- The piece joins the top of a 4 mm carbon rod to the case of a satellite receiver and compass on a drone.
- Datum: rod axis; z = 0 at the rod's upper end; y to the nose.
- The case's flat underside lies at z = 4. A collar reaches 2.6 mm down from it; its opening is round, 7.55 mm in radius, with a flat side at y = -5.55, both measured at the underside; from there it widens downward by 1 degree a side.
- The compass must keep its heading within 2 degrees of the rod.
- Case and contents: about 20 g; 1 N in a landing.
- Outdoors, with steady vibration from the rotors.
- 3,000 a year.

A thin rod offers no face to mount a case on, so this fitting gives it one. It is round except for one flat, which makes it a turned part in 6061-T6 with a single milled cut.

The rod enters a 4.1 mm bore, 8 mm deep. The 0.05 mm gap all round is for epoxy, over some 100 mm² of bond, plenty for 1 N. A round rod can't set the seat's heading, so a jig holds the mast's foot by its screw holes and the seat by its flat, which faces the tail, until the epoxy has set. The neck is 7.5 mm across and flares into the flange.

The flange is 15 mm across and 2 mm thick. Its top ends 1 mm below the case, which leaves room for foam tape as the fixing.

Tape alone could let the case be stuck on askew. The flat, 5.5 mm from the axis, meets the collar's flat side along a 10 mm chord. With the seat pushed away from it, the play there is about 0.14 mm; over half the chord that is 1.5 degrees of heading, which leaves 0.5 degrees for the jig.

The part in CadQuery (millimetres):

```python
"""Mast seat. z = 0 is the neck's lower end, 8 mm below the rod's upper end; y points to the nose."""

import math
import cadquery as cq

LEAD_IN = 0.4  # chamfer at the mouths of bores


def drilled(d, depth, lead_in=LEAD_IN):
    """A drilled hole with its chamfered mouth and 118 degree point, from z = 0 upward."""
    return (
        cq.Workplane("XZ")
        .polyline([(0, 0), (d / 2 + lead_in, 0), (d / 2, lead_in), (d / 2, depth), (0, depth + d / 2 / math.tan(math.radians(59)))])
        .close()
        .revolve(360, (0, 0), (0, 1))
    )


ROD_BORE = 4.1
MAST_SEAT_D, MAST_SEAT_T, MAST_NECK_D, MAST_NECK_L, MAST_SEAT_BORE_L = 15, 2, 7.5, 9, 8
MAST_SEAT_FLAT = 5.5
MAST_SEAT_PROFILE = [(MAST_NECK_D / 2 - 0.5, 0), (MAST_NECK_D / 2, 0.5), (MAST_NECK_D / 2, MAST_NECK_L - 1), (MAST_NECK_D / 2 + 1, MAST_NECK_L), (MAST_SEAT_D / 2, MAST_NECK_L), (MAST_SEAT_D / 2, MAST_NECK_L + MAST_SEAT_T)]

seat = (
    cq.Workplane("XZ")
    .polyline([(0, 0), *MAST_SEAT_PROFILE, (0, MAST_NECK_L + MAST_SEAT_T)])
    .close()
    .revolve(360, (0, 0), (0, 1))
    .cut(drilled(ROD_BORE, MAST_SEAT_BORE_L))
)
flat = cq.Workplane("XZ").workplane(offset=MAST_SEAT_FLAT).rect(2 * MAST_SEAT_D, 2 * MAST_SEAT_D).extrude(MAST_SEAT_D)

result = seat.cut(flat)
```
